A parachute's bridle pulls upward on a drone's pod at two points, with 1 kN at each when it opens. Design the anchorage that joins the bridle's shackle, which has a 6 mm pin, to the rear face of an upright 4 mm plywood frame; the frame has two holes for M5 bolts, one above the other, 19 and 45 mm below the edge of an opening through which the shackle must swing. 200 are needed a year, for outdoor use.

A flat strap in line with the pull does this without bending in its own plane. It is laser cut from 3 mm 6061-T6, 20 mm wide and 77 mm long with round ends, and tumbled to take off the sharp edges.

Two 5.5 mm holes, 26 mm apart, match the frame. The 8 mm eye is 31 mm above the upper one, which puts its centre 12 mm above the frame's edge, so the shackle passes round the plate's end freely.

The weakest section is beside the eye: 1,000 N / ((20 - 8) x 3) = 28 MPa, about a tenth of the alloy's yield. The 6 mm pin bears at 1,000 / (6 x 3) = 56 MPa. The wood is the limit, at 25 MPa under the two bolts, so a thicker plate would gain nothing.

The part in CadQuery (millimetres):

```python
"""Anchor plate. Takes the shackle of a parachute's bridle.

y is the height above the ground on which the drone stands; the edge of the frame's opening lies at y = 622.
"""

import cadquery as cq

ANCHOR_BOLTS = (577, 603)
ANCHOR_EYE = 634
ANCHOR_SIZE = (20, 3)


result = (
    cq.Workplane("XY")
    .center(0, (ANCHOR_BOLTS[0] + ANCHOR_EYE) / 2)
    .slot2D(ANCHOR_EYE - ANCHOR_BOLTS[0] + ANCHOR_SIZE[0], ANCHOR_SIZE[0], 90)
    .extrude(ANCHOR_SIZE[1])
    .cut(
        cq.Workplane("XY")
        .pushPoints([(0, z) for z in ANCHOR_BOLTS])
        .circle(5.5 / 2)
        .extrude(ANCHOR_SIZE[1])
    )
    .cut(
        cq.Workplane("XY")
        .center(0, ANCHOR_EYE)
        .circle(8 / 2)
        .extrude(ANCHOR_SIZE[1])
    )
)
```
